- Closes the back of a drone's wing ahead of the elevon and carries the elevon's four hinge lugs in line.
- Datum: the hinge line, 1.5 mm above the chord plane. Distances run along it from the wing root.
- The spar's aft face is 12 mm ahead of the hinge. It must close the wing from -3 to 617 mm.
- Lugs at 25, 215, 405 and 590 mm, each with a tenon 5 mm wide and 3.4 mm high, and a foot 16 × 7 mm on the aft face.
- One straight 2 mm rod passes through all four lugs.
- Skins above and below: inner surfaces supplied, about 20 mm apart at the root and 10 at the tip.
- Four ribs end against the front face.
- Load: up to 60 N from the pushrod, mostly at the 215 mm lug.
- Two per aircraft, 120 yearly.

One straight 2 mm rod has to find four lugs spread over 565 mm, so their places should come from one piece and one set-up. A laser cuts all four slots and the tapered outline in a single pass from 3 mm plywood. Separate blocks on the ribs would each add their own error.

The strip is 620 mm long and narrows from about 20 to 10 mm with the wing. Its edges follow the skins less 0.14 mm for glue, and the narrower of its two faces sets the height, so no corner lifts a skin.

Each slot is 5.2 × 3.6 mm, which gives the tenon 0.2 mm of play for glue. The slots are small, so wood stays above and below even at the thin outer end. The lug's foot bears on the aft face and spreads a push over 16 × 7 mm less the slot: 60 / (112 - 18.7) = 0.64 MPa, even without help from the tenon's glue. A pull back is held by the bonded tenon.

CAD program (FreeCAD, mm):

```python
"""Hinge spar. It closes the wing ahead of the elevon and carries the hinge's lugs.
x runs along the hinge from the wing root; y counts up from the chord plane, so the hinge line lies at y = 1.5."""

import math
import FreeCAD as App
import Part
from FreeCAD import Vector

HALF_SPAN = 1000
JOINT_Y = 375
NOSE_X, LEAD_SWEEP, NOSE_ROUND = -25, 28.5, 6
TAIL_X, TRAIL_SWEEP, TAIL_ROUND, TRAIL_HALF = 505, 13.1, 20, 1.4
TIP_ROWS = [(870, 0), (905, 2), (935, 10), (960, 30), (979, 62), (991, 105), (997, 150), (HALF_SPAN, 205)]  # y, how far the leading edge falls back
WING_ROWS = [(0, 88, 0.43, 0.54, 1.55, 58, 0.32), (65, 85, 0.41, 0.63, 1.7, 53, 0.33), (110, 76, 0.40, 0.71, 1.8, 43, 0.34),
             (160, 58, 0.38, 0.73, 1.8, 31, 0.34), (220, 42, 0.34, 0.67, 1.8, 21, 0.33), (290, 31, 0.28, 0.59, 1.8, 17, 0.31),
             (JOINT_Y, 27, 0.25, 0.52, 1.75, 16, 0.30), (870, 17, 0.27, 0.52, 1.5, 9, 0.30), (935, 14, 0.28, 0.52, 1.4, 7.5, 0.30),
             (979, 8.5, 0.32, 0.52, 1.3, 5, 0.32), (997, 3.5, 0.38, 0.5, 1.2, 2.8, 0.38), (HALF_SPAN, 1.6, 0.4, 0.5, 1.2, 1.6, 0.4)]
BELLY_NOSE, BELLY_REFLEX = 0.5, 1.4
WING_SKIN = 0.78
BOND = 0.14
PLY = 3
SLOT_PLAY = 0.2
HINGE_X = 500
HINGE_Z = 1.5
HINGE_SWEEP = 16.9
LUG_AT = (25, 215, 405, 590)
LUG_W = 5
LUG_ARM = 3.4
HINGE_SPAR_AT, HINGE_SPAR_ENDS = 12, (-3, 617)  # ahead of the hinge and along it


def tan(a):
    return math.tan(math.radians(a))


def steps(a, b, n):
    return [a + (b - a) * k / n for k in range(n + 1)]


def between(rows, at):
    """A table's row at any station, on curves that pass through its rows and never overshoot them."""
    rates = [[(v - u) / (b[0] - a[0]) for u, v in zip(a, b)] for a, b in zip(rows, rows[1:])]
    first = rates[0] if rows[0][0] else [1] + [0] * len(rows[0])  # level on the centreline
    slopes = [first, *([2 * p * q / (p + q) if p * q > 0 else 0 for p, q in zip(a, b)] for a, b in zip(rates, rates[1:])), rates[-1]]
    k = min(max(sum(r[0] <= at for r in rows) - 1, 0), len(rows) - 2)
    h = rows[k + 1][0] - rows[k][0]
    t = (at - rows[k][0]) / h
    return [(1 + 2 * t) * (1 - t) ** 2 * a + t * (1 - t) ** 2 * h * p + t * t * (3 - 2 * t) * b + t * t * (t - 1) * h * q
            for a, b, p, q in zip(rows[k], rows[k + 1], slopes[k], slopes[k + 1])][1:]


def lead(y):
    return NOSE_X + tan(LEAD_SWEEP) * math.hypot(y, NOSE_ROUND) + (between(TIP_ROWS, abs(y))[0] if abs(y) > TIP_ROWS[0][0] else 0)


def trail(y):
    return TAIL_X + tan(TRAIL_SWEEP) * math.hypot(y, TAIL_ROUND)


def wing_row(y):
    return between(WING_ROWS, abs(y))


def aerofoil(s, high, at, nose, reflex, edge):
    """Height of a reflexed section at the fraction s of its chord."""
    if s < at:
        return high * (1 - (1 - max(s, 0) / at) ** 2) ** nose
    u = (s - at) / (1 - at)
    return edge + (high - edge) * (1 - reflex * u * u + (reflex - 1) * u ** 3)


def height(x, y, side):
    crown, at, nose, reflex, belly, belly_at = wing_row(y)
    shape = (crown, at, nose, reflex) if side > 0 else (belly, belly_at, BELLY_NOSE, BELLY_REFLEX)
    return aerofoil((x - lead(y)) / (trail(y) - lead(y)), *shape, TRAIL_HALF)


def normal(x, y, side, step=0.01):
    dx, dy = height(x + step, y, side) - height(x - step, y, side), height(x, y + step, side) - height(x, y - step, side)
    return Vector(-dx, -dy, 2 * step * side).normalize()


def level(x, y, side, depth=0.0):
    """z of the crown (side 1) or the belly (-1), or of a layer so deep under it."""
    return side * height(x, y, side) - depth / normal(x, y, side).z


def spline(points):
    curve = Part.BSplineCurve()
    curve.interpolate(points)
    return curve.toShape()


def former(levels, stations):
    """The face between belly and crown."""
    rows = [(u, *levels(u)) for u in stations]
    belly = [Vector(u, low, 0) for u, low, high in rows]
    crown = [Vector(u, high, 0) for u, low, high in reversed(rows)]
    return Part.Face(Part.Wire([spline(belly), Part.makeLine(belly[-1], crown[0]),
                                spline(crown), Part.makeLine(crown[-1], belly[0])]))


def patch(u, v):
    return Part.makePlane(u[1] - u[0], v[1] - v[0], Vector(u[0], v[0], 0))


def plywood(outline, cuts, thick=PLY):
    up = Vector(0, 0, thick)
    return outline.extrude(up).cut([cut.extrude(up) for cut in cuts])


HINGE = App.Placement(Vector(HINGE_X, JOINT_Y, HINGE_Z), App.Rotation(Vector(0, 0, 1), -HINGE_SWEEP))  # y runs outward along the hinge, x aft


def at_hinge(x, y, z=0):
    return HINGE.multVec(Vector(x, y, z))


def levels(at):
    faces = [at_hinge(-HINGE_SPAR_AT - d, at) for d in (0, PLY)]
    return [pick(level(p.x, p.y, side, WING_SKIN + BOND) for p in faces) for pick, side in ((max, -1), (min, 1))]


w, h = (LUG_W + SLOT_PLAY) / 2, (LUG_ARM + SLOT_PLAY) / 2

result = plywood(former(levels, steps(*HINGE_SPAR_ENDS, 40)), [patch((at - w, at + w), (HINGE_Z - h, HINGE_Z + h)) for at in LUG_AT])
Part.show(result)
```
